At the tip of a lifting boom, four 60 mm square arms are clamped between two steel plates, each 9.5 mm thick, and bolted to a slow rotary drive; this part fills the middle, where the arms' inner ends stop 75 mm from the axis. Twelve M10 bolts on a 110 mm circle pass through it into the drive, whose ring has a 50 mm bore behind the rear plate, and a 40 mm vacuum spindle must run true in that bore and turn with the arms. The joint carries a 1,000 kg pane about 160 mm in front of the drive and up to 1,750 N m of torque, outdoors, and every kilogram here costs payload at full reach; 30 a year.

The spacer is squeezed between steel plates and hardly loaded otherwise, so strength isn't the issue; mass at the boom's tip is. In aluminium 6061-T6 it weighs about 2.1 kg, against 6.2 in steel. I turn it from 140 mm bar, which leaves 5 mm to the arms' ends.

It is 60 mm long, like the arms, so the bolts clamp arms and hub together. Twelve 11 mm holes let the M10 bolts through.

A spigot of 49.94 mm runs through the rear plate and 8 mm into the drive's bore. The 40 mm bore is turned with it, so the spindle is centred by the drive and not by loose bolt holes. To make the spindle turn with the arms, a radial M8 set screw bears on it at half length. Its hole passes midway between two bolts, with about 4 mm of metal on each side. Anodising protects it outdoors.

CAD program (build123d, mm):

```python
"""Hub spacer. Its spigot goes through the rear plate into the drive's ring, and centres the vacuum spindle. z = 0 is the front face of the rear plate; z runs forward, away from the drive."""

import math
from build123d import *

T10 = 9.53
PIN_PLAY = 0.06
CLEARANCE = {3: 3.4, 4: 4.5, 5: 5.5, 6: 6.6, 8: 9, 10: 11, 12: 13.5, 16: 17.5, 20: 22}
STAR_BOLT_R = 55
STAR_BOLTS = 12
ARM = 60


def rim(corners, closed=True):
    """Lines and arcs through the corners (x, y) or (x, y, radius)."""
    points, turns = [Vector(*c[:2]) for c in corners], []
    for k, (corner, here) in enumerate(zip(corners, points)):
        if len(corner) < 3 or not corner[2]:
            turns.append((here, None, here))
            continue
        back, on = (points[k - 1] - here).normalized(), (points[(k + 1) % len(points)] - here).normalized()
        half = math.acos(back.dot(on)) / 2
        run = corner[2] / math.tan(half)
        turns.append((here + back * run, here + (back + on).normalized() * (corner[2] / math.sin(half) - corner[2]), here + on * run))
    edges = []
    for k, (start, middle, end) in enumerate(turns):
        if middle is not None:
            edges.append(Edge.make_three_point_arc(start, middle, end))
        following = turns[(k + 1) % len(turns)][0]
        if (closed or k < len(turns) - 1) and (following - end).length > 1e-6:
            edges.append(Edge.make_line(end, following))
    return Wire(edges)


class Outline(BaseSketchObject):
    """A polygon whose corners may carry a radius."""

    def __init__(self, *corners, mode=Mode.ADD):
        face = Face(rim(corners))
        super().__init__(face if face.normal_at().Z > 0 else -face, mode=mode)


def ring_of(radius, count, start=0, centre=(0, 0)):
    return [(centre[0] + radius * math.cos(a), centre[1] + radius * math.sin(a)) for a in (math.radians(start + 360 * k / count) for k in range(count))]


def drum(d, start, end, mode=Mode.ADD):
    start, end = Vector(start), Vector(end)
    with Locations(Plane((start + end) / 2, z_dir=end - start)):
        Cylinder(d / 2, (end - start).length, mode=mode)


def drill(d, start, end):
    drum(d, start, end, Mode.SUBTRACT)


HUB_SPIGOT = 50
STAR_RING = ring_of(STAR_BOLT_R, STAR_BOLTS, 15)

spigot, tip = (HUB_SPIGOT - PIN_PLAY) / 2, -T10 - 8
with BuildPart() as spacer:
    with BuildSketch(Plane.XZ):
        Outline((20, tip), (spigot - 1, tip), (spigot, tip + 1), (spigot, 0), (69, 0), (70, 1), (70, ARM - 1), (69, ARM), (20, ARM))
    revolve(axis=Axis.Z)
    with Locations(*STAR_RING):
        Hole(CLEARANCE[10] / 2)
    drill(8, (0, 19, ARM / 2), (0, 45, ARM / 2))
    drill(9, (0, 45, ARM / 2), (0, 71, ARM / 2))

result = spacer.part
```
